At the nose of a milling spindle, this ring carries six press-in ball nozzles, 10.03 mm across and 7 mm long, and stops the shaft when a tool is released. It lies on a 118 mm cover, whose face is the datum: there a coolant channel 3 mm wide on a 104 mm circle brings 5 bar between two O-rings (94 and 111 mm bore), and eight M4 threads can be reached through the cover on an 85 mm circle. The nose nut turns inside at up to 42,000 rpm, with a 76 mm rim from 0.5 to 5.9 mm ahead of the datum and 70 mm across in front of that; at standstill it must meet the ring after 0.1 mm, a gap set by grinding the nut to suit, and may push with 8.1 kN if a holder sticks, amid chips and cutting fluid, in 300 spindles a year.

Stopping the shaft sets the section. The bore is 77 mm round the nut's rim and 71 mm in front, which leaves a 4 mm thick lip with its stop face 6 mm ahead of the cover, 0.1 mm from the rim. Both bores clear the nut by 0.5 mm all round. At the lip's root the shear is 8,100 / (π × 77 × 4) = 8 MPa. The rim bears up to 2.6 mm inside the root, and the bending stress there is at most 6 × 8,100 × 2.6 / (π × 77 × 4²) = 33 MPa.

Eight countersunk M4 screws share the push at about 1.0 kN each. It acts inside their circle and levers the ring on its outer edge, which raises this to about 1.0 × (59 − 37) / (59 − 42.5) = 1.3 kN, less than half of what such a screw of class 8.8 bears. The heads lie flush, and the screws sit inside the smaller O-ring, away from the coolant.

The ring is 10 mm thick. A nozzle seat 7 mm deep leaves a 3 mm floor for the nozzle to be pressed against, and a 4 mm hole through it meets the coolant channel. Between the closest seat and screw head 1.8 mm of metal remains.

C45 is strong enough at these stresses. The ring is turned and drilled, and its nozzle seats are bored to 10 H7, which leaves the nozzles about 0.015 to 0.03 mm of interference. Then it is phosphated dark.

The part in CadQuery (millimetres):

```python
"""Nozzle ring. z runs from its front face at 0 to the cover's face, the datum, at 10."""

import cadquery as cq

EDGE = 0.4  # chamfer on turned edges

NOSE_D = 118
RING_L = 10
NUT_D = 70
NUT_RIM_D = 76
LIP_L = 4
NOZZLE_R = 52
NOZZLE_D = 10
NOZZLE_L = 7

outer_r = NOSE_D / 2
lip_r = (NUT_D + 1) / 2
rim_r = (NUT_RIM_D + 1) / 2

body = (
    cq.Workplane("XZ")
    .polyline([
        (outer_r - 0.8, 0),
        (outer_r, 0.8),
        (outer_r, RING_L - 0.2),
        (outer_r - 0.2, RING_L),
        (rim_r + EDGE, RING_L),
        (rim_r, RING_L - EDGE),
        (rim_r, LIP_L),
        (lip_r + EDGE, LIP_L),
        (lip_r, LIP_L - EDGE),
        (lip_r, 1),
        (lip_r + 1, 0),
    ])
    .close()
    .revolve(360, (0, 0, 0), (0, 1, 0))
)

# M4, through nozzle ring and cover
body = (
    body.faces("<Z").workplane()
    .polarArray(42.5, 22.5, 360, 8)
    .cskHole(4.5, 8.96, 90)
)

# nozzle feeds and seats
result = (
    body.faces("<Z").workplane()
    .polarArray(NOZZLE_R, 30, 360, 6)
    .cboreHole(4, NOZZLE_D, NOZZLE_L)
)
```
